We need a shelf for seven circuit boards in a dry hull of 112 mm bore, 200 a year. Datum: hull centre, x starboard, y forward, z up. The shelf's top is at z 0.

- Above, 6.5 mm up: two boards 44 wide, centred at x ±24, with M3 fixings at x ±7 and ±41, y 1 and 73; a lamp board with fixings at x ±21, y 108.
- Below: four motor drivers with fixings at x ±12 and ±35, y 44 and 82. They shed heat upward through soft pads.
- Front: an aluminium disc at y 136, with M3 screws from ahead at x ±36.5, z -11. A converter, 61 wide and 12.7 deep, sits on its rear face and crosses z 0.
- Rear: a disc at y -135 with slots of 8.3 x 1.8 at x ±35. Rods set the distance between the discs.
- Four driver feeds cross from top to bottom near y -24 and need tying at y 8. A sensor lead passes the starboard edge at y 100.

The shelf carries heat as well as boards, so it is aluminium: 1.5 mm 5052-H32, which is laser-cut and bends without cracking. It is 94 mm wide, because the two large boards reach x ±46. That leaves 9 mm to the hull on each side.

At the front the sheet bends down into two feet, which press on the disc and take the drivers' heat there. A cut-out 63 mm wide between them clears the converter by 1 mm on each side. Nuts clinched into the feet receive the screws from ahead, where no spanner would reach.

At the rear two 8 mm tabs enter the slots. The edge stops 0.6 mm short of the disc, so the rods alone set the spacing.

Eighteen 4.2 mm holes take clinched standoffs. The feeds pass through a 56 x 24 mm window, and five slots in a row at y 8 take four ties between them. A notch at y 100 passes the sensor lead. A larger window lies further aft.

The model, in FreeCAD:

```python
"""Deck."""

import math

import FreeCAD as App
import Part
from FreeCAD import Vector

HULL_HALF = 162
FLANGE_SPIGOT = 22
SHEET, BEND_R = 1.5, 1.5
BOW_PLATE = 4
BOW_DISC_Y = HULL_HALF - FLANGE_SPIGOT - BOW_PLATE
STERN_DISC_Y = 135
CLINCH_HOLE = 4.2
DECK_WIDTH, DECK_END = 94, 128
DECK_TAB_X, DECK_TAB, DECK_PLAY = 35, 8, 0.6
DECK_FOOT, DECK_SCREW_X, DECK_SCREW_DROP = 17, 36.5, 11  # a foot on each side of the converter
DECK_WINDOWS = [(0, -24, 56, 24), (0, -73, 78, 62), (DECK_WIDTH / 2, 100, 6, 10)]  # x, y, width, length
TIE_SLOT, TIE_SLOT_PITCH, TIE_SLOT_Y = (2, 4), 9, 8
MAIN_BOARD_HOLES = [(x, y) for x in (-17, 17) for y in (-30, 42)]
POWER_BOARD_AT, CONTROL_BOARD_AT = (-24, 43), (24, 43)  # both turned half round
DRIVER_BOARD_HOLES = [(0, -19), (0, 19)]
DRIVERS_AT = [(x, 63) for x in (-35, 35, -12, 12)]
LAMP_BOARD_HOLES = [(-21, 0), (21, 0)]
LAMP_BOARD_AT = (0, 108)
CONVERTER = (61, 57.9, 12.7)
UPPER_POSTS = [(cx - x, cy - y) for (cx, cy), holes in ((POWER_BOARD_AT, MAIN_BOARD_HOLES), (CONTROL_BOARD_AT, MAIN_BOARD_HOLES), (LAMP_BOARD_AT, LAMP_BOARD_HOLES)) for x, y in holes]
LOWER_POSTS = [(cx + x, cy + y) for cx, cy in DRIVERS_AT for x, y in DRIVER_BOARD_HOLES]
DECK_SCREWS = [(k * DECK_SCREW_X, -DECK_SCREW_DROP) for k in (-1, 1)]


def bent_strip(corners, thickness, radius):
    """The side view of a bent sheet whose middle runs through corners, level and then down."""
    (start_y, top_z), (bend_y, _), (_, end_z) = corners
    half = thickness / 2
    outer = radius + thickness
    cy, cz = bend_y - radius - half, top_z - radius - half
    k = math.sqrt(0.5)

    def at(y, z):
        return Vector(0, y, z)

    side = [
        Part.LineSegment(at(start_y, cz + outer), at(cy, cz + outer)),
        Part.Arc(at(cy, cz + outer), at(cy + k * outer, cz + k * outer), at(cy + outer, cz)),
        Part.LineSegment(at(cy + outer, cz), at(cy + outer, end_z)),
        Part.LineSegment(at(cy + outer, end_z), at(cy + radius, end_z)),
        Part.LineSegment(at(cy + radius, end_z), at(cy + radius, cz)),
        Part.Arc(at(cy + radius, cz), at(cy + k * radius, cz + k * radius), at(cy, cz + radius)),
        Part.LineSegment(at(cy, cz + radius), at(start_y, cz + radius)),
        Part.LineSegment(at(start_y, cz + radius), at(start_y, cz + outer)),
    ]
    return Part.Face(Part.Wire([s.toShape() for s in side]))


def rounded_block(x, y, width, length, radius, depth):
    """A block centred on x, y with rounded upright edges, from z = 0 down."""
    block = Part.makeBox(width, length, depth, Vector(x - width / 2, y - length / 2, -depth))
    upright = [e for e in block.Edges if abs(e.tangentAt(e.FirstParameter).z) > 0.9]
    return block.makeFillet(radius, upright)


foot_y = BOW_DISC_Y - SHEET / 2
stern_y = DECK_PLAY - STERN_DISC_Y
deck = Part.makeBox(DECK_WIDTH, DECK_END - stern_y, SHEET, Vector(-DECK_WIDTH / 2, stern_y, -SHEET))
tabs = [rounded_block(x, stern_y, DECK_TAB, 2 * (DECK_PLAY + SHEET + 1), 1, SHEET) for x in (-DECK_TAB_X, DECK_TAB_X)]
foot = bent_strip([(DECK_END, -SHEET / 2), (foot_y, -SHEET / 2), (foot_y, -DECK_FOOT)], SHEET, BEND_R)
foot.translate(Vector(-DECK_WIDTH / 2, 0, 0))
deck = deck.multiFuse(tabs + [foot.extrude(Vector(DECK_WIDTH, 0, 0))]).removeSplitter()

cuts = [rounded_block(x, y, width, length, 2.5, SHEET) for x, y, width, length in DECK_WINDOWS]
for i in range(-2, 3):
    corner = Vector(i * TIE_SLOT_PITCH - TIE_SLOT[0] / 2, TIE_SLOT_Y - TIE_SLOT[1] / 2, -SHEET)
    cuts.append(Part.makeBox(TIE_SLOT[0], TIE_SLOT[1], SHEET, corner))
for x, y in UPPER_POSTS + LOWER_POSTS:
    cuts.append(Part.makeCylinder(CLINCH_HOLE / 2, SHEET, Vector(x, y, -SHEET)))
# clears the converter
cuts.append(rounded_block(0, BOW_DISC_Y, CONVERTER[0] + 2, 2 * CONVERTER[2] + 3, 1.5, DECK_FOOT))
for x, z in DECK_SCREWS:
    cuts.append(Part.makeCylinder(CLINCH_HOLE / 2, SHEET, Vector(x, BOW_DISC_Y, z), Vector(0, -1, 0)))

result = deck.cut(cuts).removeSplitter()
Part.show(result)
```
